Below the deck of a laboratory chiller lies an open tank as cold as -20 °C, with insulation and electrics round it. This part closes the gap between deck and tank, so that spills and damp room air stay out of the cabinet.

Measured from the tank's centre line:
- Lower seat: a flat steel rim, 150 mm square inside and 176 mm square outside.
- The tank's walls stand under the rim, with outer faces at 76.2 mm.
- Upper seat: the deck's flat underside, 8.3 mm above the rim. Welding and folding may shift this gap by 1 mm either way.
- The part comes with the deck, which is lowered straight onto the tank.
- It must not bulge into the tank's opening, where users wipe.
- The cold rim must not chill the deck by direct contact.
- Water and glycol splashes; rooms from 5 to 35 °C.
- 1,000 a year.

The gap is 8.3 mm but may be 1 mm more or less, so the seal has to be soft and thick. I use closed-cell EPDM sponge, 12 mm thick. It is squeezed by (12 - 8.3) / 12 = 31%, and still by 23% when the gap is widest. A 9 mm sheet would have only 0.7 mm of squeeze, and would lose it within the tolerance.

Closed cells take up no water, and they keep the cold rim apart from the deck.

The ring is cut from sheet with a steel-rule die in one piece, so no joint can open at a corner. It is glued to the deck and comes down with it.

Its outside is 176 mm square, like the rim. The opening is 154.4 mm, which leaves a band 10.8 mm wide. The inner edge lies 2.2 mm back from the rim's, as room for the sponge to bulge before it shows in the tank.

CAD program (build123d, mm):

```python
"""Tank gasket."""

from build123d import *

PANEL_T = 1.21
TANK_HALF = 75
RIM_HALF = 88
TANK_OUT = TANK_HALF + PANEL_T
GASKET_T = 12
CUT = Mode.SUBTRACT


def at_z(z):
    return Plane.XY.offset(z)


def pad(plane, w, h, thick, r=0, at=((0, 0),), both=False, mode=Mode.ADD):
    with BuildSketch(plane) as outline:
        with Locations(*at):
            RectangleRounded(w, h, r) if r else Rectangle(w, h)
    extrude(outline.sketch, thick, both=both, mode=mode)


def window(plane, at, w, h, r=0, reach=3):
    pad(plane, w, h, reach, r, at, both=True, mode=CUT)


with BuildPart() as part:  # closed-cell EPDM sponge, squeezed by a third between deck and rim
    pad(at_z(0), 2 * RIM_HALF, 2 * RIM_HALF, GASKET_T, 5)
    window(at_z(0), [(0, 0)], 2 * TANK_OUT + 2, 2 * TANK_OUT + 2, 2, GASKET_T)  # with room to bulge

result = part.part
```
